In the camera's roll drive, a brass gear slips on its spindle when the camera is blocked. We need the washer between the gear's flat face and the disc spring that loads it.

The spindle has an M12 x 1 thread with two flats, 11 mm apart, and the washer must turn with it. Otherwise the slipping gear would drag the spring and nut round and change the setting. The spring is 25 mm outside and 12.2 mm inside. It presses with 830 N, its outer edge toward the washer. The gear's bore is 12.6 mm at the mouth. A pinion's teeth come within 16 mm of the spindle axis. The fixed pad that holds the pinion's rear bearing reaches alongside the washer, and comes within 15 mm of the axis.

The clutch slips at 1.5 N m, rarely and slowly, in grease and dry gas. The stack leaves 1.5 mm for this part. Quantity is 60 a year.

This is a flat disc with a shaped hole, so it is laser cut from 1.5 mm stainless 304 sheet. No tool is needed at 60 a year.

The outside is 25 mm, to support the spring right at its loaded edge. At a radius of 12.5 mm it still clears the pinion's teeth by 3.5 mm and the bearing's pad by 2.5 mm. Against the gear, 830 N over about 366 mm² is 2.3 MPa on average, mild for greased brass on steel.

The hole is 12.2 mm round with flats 11.2 mm apart, 0.2 mm larger than the spindle each way. The washer slides over the thread and settles flat against the gear, while the flats stop it from turning. The nut behind the spring therefore keeps its setting when the clutch slips.

CAD program (CadQuery, mm):

```python
"""Roll washer."""

import cadquery as cq

ROLL_CLUTCH = (12, 1, 11)
ROLL_WASHER = (25, 1.5)
WASHER_PLAY = 0.2


def flatted_hole(clutch, play, t):
    """Fits over the thread and the two flats of a clutch."""
    d, _, across = clutch
    flats = cq.Workplane("XY").rect(across + play, 2 * d).extrude(t)
    return cq.Workplane("XY").circle((d + play) / 2).extrude(t).intersect(flats)


def clutch_washer(clutch, d, t):
    washer = cq.Workplane("XY").circle(d / 2).extrude(t)
    return washer.cut(flatted_hole(clutch, WASHER_PLAY, t))


result = clutch_washer(ROLL_CLUTCH, *ROLL_WASHER)
```
